- Winding shaft of a clockwork toy motor. The key turns it, and it winds the mainspring.
- Datum: x along its axis, from midway between two motor plates.
- Plates: |x| 7 to 7.6, with 3.5 mm holes.
- A wheel with a 3.5 mm bore turns free on it, from the plate at x = −7 to about x = −2.9.
- Next to that wheel, a 2 mm ratchet and a 0.4 mm disc must turn with it. Both have 3.8 mm square holes.
- Mainspring: strip 7 x 0.25 mm, x = −0.2 to 6.8, with a small inner hook.
- Key: clock key no. 1, for a 2.5 mm square. Its stem is 5 mm thick, with a 2.6 mm square socket and a 4 mm coned mouth. It comes from +x through a 7 mm hole in a shell whose inside is at x = 26.5. The shell is lowered over the finished motor.
- Torque: 81 N mm fully wound.
- Oiled, indoors. 50 a year.

Everything on this shaft sits in line, so it is turned from free-cutting steel and then milled. The torque is no problem: at the 2.5 mm square, 81/(0.208 x 2.5³) = 25 MPa.

The ends run at 3.45 mm in the 3.5 mm holes, and the wheel turns on the same diameter. Between them a 6 mm core carries the spring. Its ends are the shoulders: one stands 0.15 mm off the plate, the other locates the wheel. Part of the core is milled to a 3.6 mm square, 2.45 mm long, for the ratchet and disc. A keyway 1.5 mm wide takes the spring's hook; its floor lies 1.8 mm from the axis, so it never cuts into the bearing diameter.

The shaft stops at x = 25.8, short of the shell, so the shell can pass. The last 7 mm are square, and a point 1.8 mm long leads the key on from anywhere in the hole.

The model, in build123d:

```python
"""Arbor. The point of its square leads the key on from anywhere in the key hole.
It is drawn along z, which is the brief's x, from the same origin."""

from build123d import *

TIN = 0.4
EDGE, LEAD = 0.15, 0.5  # chamfers of shoulders, and of ends that have to find a hole
FLOAT = 0.15
RATCHET_T = 2
PLATE_X = 7
PLATE_T = 0.6
RUN = 0.05
ARBOR_D = 3.5
SHOULDER_X = PLATE_X - FLOAT
PIVOT_X = PLATE_X + PLATE_T + 1.1
MAIN_X = -2.9
CORE_D, RATCHET_SQUARE, KEY_SQUARE, KEY_SQUARE_L, ARBOR_END = 6, 3.6, 2.5, 7, 25.8  # the square takes a clock key no. 1, 2.5 mm
ARBOR_TIP_D, ARBOR_TIP_L = 0.8, 1.8
KEYWAY_W = 1.5


def contour(steps, edge=EDGE, lead=None):
    """(radius, z) along a turned piece of steps (diameter, from, to). Its shoulders have an edge and its ends a lead-in; grooves stay square."""
    sizes, points = [0, *[step[0] for step in steps], 0], []
    for k, (d, a, b) in enumerate(steps, 1):
        low, high = [lead if lead is not None and k == end else edge for end in (1, len(steps))]
        points += [(d / 2 - low, a), (d / 2, a + low)] if low and max(sizes[:k]) < d - 3 * low else [(d / 2, a)]
        points += [(d / 2, b - high), (d / 2 - high, b)] if high and max(sizes[k + 1:]) < d - 3 * high else [(d / 2, b)]
    return points


def half_section(points, bore=0.0):
    with BuildSketch(Plane.XZ) as s:
        Polygon((bore / 2, points[0][1]), *points, (bore / 2, points[-1][1]), align=None)
    return s.sketch


def revolved(points, bore=0.0):
    section = half_section(points, bore)
    with BuildPart() as p:
        revolve(section, Axis.Z)
    return p.part


RATCHET_X = MAIN_X + RUN
CORE_X = RATCHET_X + RATCHET_T + TIN + RUN
ARBOR_STEPS = [(ARBOR_D - RUN, -PIVOT_X, RATCHET_X), (CORE_D, RATCHET_X, SHOULDER_X), (ARBOR_D - RUN, SHOULDER_X, ARBOR_END)]
ARBOR_CONTOUR = [*contour(ARBOR_STEPS, lead=LEAD)[:-2], ((ARBOR_D - RUN) / 2, ARBOR_END - ARBOR_TIP_L), (ARBOR_TIP_D / 2, ARBOR_END)]

blank = revolved(ARBOR_CONTOUR)
with BuildPart() as p:
    add(blank)
    for size, z, length in ((RATCHET_SQUARE, CORE_X, RATCHET_X - CORE_X), (KEY_SQUARE, ARBOR_END - KEY_SQUARE_L, KEY_SQUARE_L)):
        with BuildSketch(Plane.XY.offset(z)):
            Circle(CORE_D)
            Rectangle(size, size, mode=Mode.SUBTRACT)
        extrude(amount=length, mode=Mode.SUBTRACT)
    # Keyway for the mainspring's inner hook
    with Locations((RATCHET_SQUARE / 2, 0, 0)):
        Box(CORE_D, KEYWAY_W, 2 * PLATE_X, align=(Align.MIN, Align.CENTER, Align.CENTER), mode=Mode.SUBTRACT)

result = p.part
```
